A 200 A fuse in a 48 V van battery needs a carrier on an earthed steel flange, which holds its two M8 studs against 9 N m of nut torque, keeps live metal 5 mm from earthed steel and lets no joint loosen as it warms; 300 are needed a year. Measured from midway between two M6 threads in the flange, at x ±13, the studs stand at x -76 and -33.1, and the conductors under the fuse's blades lie 21.2 mm above the flange. The fuse's body, 26.9 across and 21.4 long, lies midway between the studs with its axis 26.6 up, a 3 mm steel foot covers the flange from x -22 to 22, and a cable lug runs from the right-hand stud to x 9, above the M6 screws.

The holder carries two live studs over earthed steel, but must stay out of their current joints. GPO-3 is a thermoset, so it doesn't soften beside a warm fuse, and milling needs no mould at 300 a year.

At 17.2 mm high it leaves 4 mm for a thin nut under each conductor. Pockets 13.3 wide, open below, keep the 13 mm bolt heads from turning and end them 5.9 above the flange. The 10.2 holes take steel sleeves 6 long through 5.8 of laminate, so steel bears the nuts' pull.

The M6 screws sit in counterbores 10 deep. Head and washer take 7.6, which leaves 6.4 to the lug; on the top face they would hit it. A trough 5 deep clears the fuse's body by about 1 mm, and a 3 mm step underneath fits over the steel foot.

CAD program (FreeCAD, mm):

```python
"""Fuse holder. Holder for a class T fuse. Its pockets keep the stud bolts from turning, and their heads off the steel flange.
The fuse is clamped between two nuts, so no laminate lies in the joint."""

import FreeCAD as App
import Part
from FreeCAD import Vector

SHEET = 1.5  # the sheet on which the flanged plate stands
SHELF_Z = 243.5
CLEAR = {3: 3.4, 4: 4.5, 5: 5.5, 6: 6.6, 8: 9}  # ISO 273 clearance holes
POLE_TOP = 207.2
LINER = 1
CELL_Z = SHEET + LINER
PLATE_H = 190
PLATE_TOP = SHEET + PLATE_H
HOLD_T = 3
HOLD_SCREWS_X = (-13, 13)
BAR_T = 3
LINK_Z = CELL_Z + POLE_TOP
BUS_Z = LINK_Z + BAR_T  # top of the copper on a pole
FUSE_PITCH = 42.9  # class T to UL 248-15, 110 to 200 A, on M8 studs
FUSE_X = [-76 + FUSE_PITCH * k for k in range(2)]
HOLDER_Z = SHELF_Z + PLATE_TOP
HOLDER_X, HOLDER_W, HOLDER_CORNER = (-90, 24), 20, 3
HOLDER_TROUGH = (23, 5)  # for the fuse's body: wide, deep
HOLDER_STEP_X = -22.5  # from here on it lies on the 3 mm steel foot
HEAD_POCKET, HEAD_POCKET_R = (16, 13.3), 3.5  # for the head of an M8 bolt
LIMITER, LIMITER_HOLE = (8.2, 10, 6), 10.2  # steel sleeve between that head and its nut: bore, across, long
LIMITER_PROUD = 0.2  # of the laminate, so that the sleeve takes the nut's whole pull
HOLDER_BORE, HOLDER_SINK = 13, 10  # keeps an earthed M6 cap screw more than 5 clear of the lug above it
HEXAGON = {6: (10, 4, 5.2, 3.2), 8: (13, 5.3, 6.8, 4), 12: (18, 7.5, 10.8, 6)}  # flats; head, nut and thin nut high
HOLDER_H = SHELF_Z + BUS_Z - HEXAGON[8][3] - HOLDER_Z
HOLDER_POCKET = HOLDER_H - LIMITER[2] + LIMITER_PROUD


def rounded_block(x, length, width, height, radius):
    """Block on z = 0, centred on (x, 0), with rounded upright edges."""
    block = Part.makeBox(length, width, height, Vector(x - length / 2, -width / 2, 0))
    upright = [e for e in block.Edges if e.BoundBox.ZLength > height / 2]
    return block.makeFillet(radius, upright)


part = rounded_block(sum(HOLDER_X) / 2, HOLDER_X[1] - HOLDER_X[0], HOLDER_W, HOLDER_H, HOLDER_CORNER)
for x in FUSE_X:
    part = part.cut(rounded_block(x, *HEAD_POCKET, HOLDER_POCKET, HEAD_POCKET_R))
    part = part.cut(Part.makeCylinder(LIMITER_HOLE / 2, HOLDER_H, Vector(x, 0, 0)))
for x in HOLD_SCREWS_X:
    part = part.cut(Part.makeCylinder(CLEAR[6] / 2, HOLDER_H, Vector(x, 0, 0)))
    part = part.cut(Part.makeCylinder(HOLDER_BORE / 2, HOLDER_SINK, Vector(x, 0, HOLDER_H - HOLDER_SINK)))
part = part.cut(Part.makeBox(HOLDER_TROUGH[0], HOLDER_W, HOLDER_TROUGH[1],
                             Vector(sum(FUSE_X) / 2 - HOLDER_TROUGH[0] / 2, -HOLDER_W / 2, HOLDER_H - HOLDER_TROUGH[1])))
part = part.cut(Part.makeBox(HOLDER_X[1] - HOLDER_STEP_X, HOLDER_W, HOLD_T, Vector(HOLDER_STEP_X, -HOLDER_W / 2, 0)))

result = part.removeSplitter()
Part.show(result)
```
